A hard-chromed piston rod, 69.85 mm across, slides 284 mm in and out of a robot's spring balancer at every large swing. It needs a bearing that can be changed on site from the open end. The seat is a steel bore of 90 mm, 121 mm long, between a fixed shoulder and a removable retaining ring; a wiper sits outside that. The springs pull in line with the rod, so only the balancer's own weight loads it sideways. Nothing else guides the rod, though, and when the balancer lies level and fully drawn out, that weight bends the joint with about 300 N m. Expect dust, long standstills, little grease and temperature swings of 60 °C. 800 a year, plus spares.

Dry running after a standstill points to a plastic. I use acetal, which slides well on chrome and takes up little water. Bronze would want regular grease.

The ring is 120 mm long, most of the seat, because length keeps the rod from tilting. The 300 N m presses hardest at its ends, with 6 × 300,000 / (70 × 120²) = 1.8 MPa, which is modest for acetal. Acetal grows about 0.11 mm per metre and degree, so 120 mm grows 0.8 mm over 60 °C. The 1 mm left in the seat takes that up.

The outside is 89.9 mm, to slide in by hand, and the bore is 70.15 mm, 0.3 mm over the rod. It is turned and parted from tube, then slit with a 3 mm saw. The chamfered outer edges help it into the seat.

Across, a closed ring can grip the rod. Acetal grows about 0.098 mm per metre and degree more than steel, so 11 °C of warming fills the 0.1 mm round the outside, and further heat makes the closed ring creep smaller. Cooling through 60 °C then shrinks the bore by 70 × 0.098 × 0.06 = 0.41 mm against the rod, which has only 0.3 mm of play. So the ring has a slanting slit 3 mm wide, through the wall and over the whole length. The heat closes the slit by at most π × 90 × 0.098 × 0.06 = 1.7 mm, and a cold ring can open on the rod. At a slant of 15°, any line along the rod loses only 3 / sin 15° = 12 mm of its support. Where the slit meets the hardest-pressed spot at an end, it takes 3 of the 70 mm of width, and the 1.8 MPa becomes 1.9.

The part in CadQuery (millimetres):

```python
"""Guide ring. It has room to grow 1 in length when warm, and a slit to grow into round the rod. z runs inward from the balancer's open end."""

import cadquery as cq

LEAD_IN = 0.8
SLIP = 0.1
PISTON_ROD_D = 69.85

GUIDE_D = 90
GUIDE_FROM = 14
GUIDE_TO = 135
SLIT_W, SLIT_SLANT = 3, 15  # width; degrees from the rod's axis

# Through one wall only, from end to end
slit = (
    cq.Workplane("XY")
    .box(GUIDE_D, SLIT_W, 2 * GUIDE_TO, centered=(False, True, True))
    .rotate((0, 0, 0), (1, 0, 0), SLIT_SLANT)
    .translate((0, 0, (GUIDE_FROM + GUIDE_TO) / 2))
)

result = (
    cq.Workplane("XY", origin=(0, 0, GUIDE_FROM))
    .circle((GUIDE_D - SLIP) / 2)
    .circle((PISTON_ROD_D + 0.3) / 2)
    .extrude(GUIDE_TO - 1 - GUIDE_FROM)
    .faces("|Z")
    .edges()
    .chamfer(LEAD_IN)
    .cut(slit)
)
```
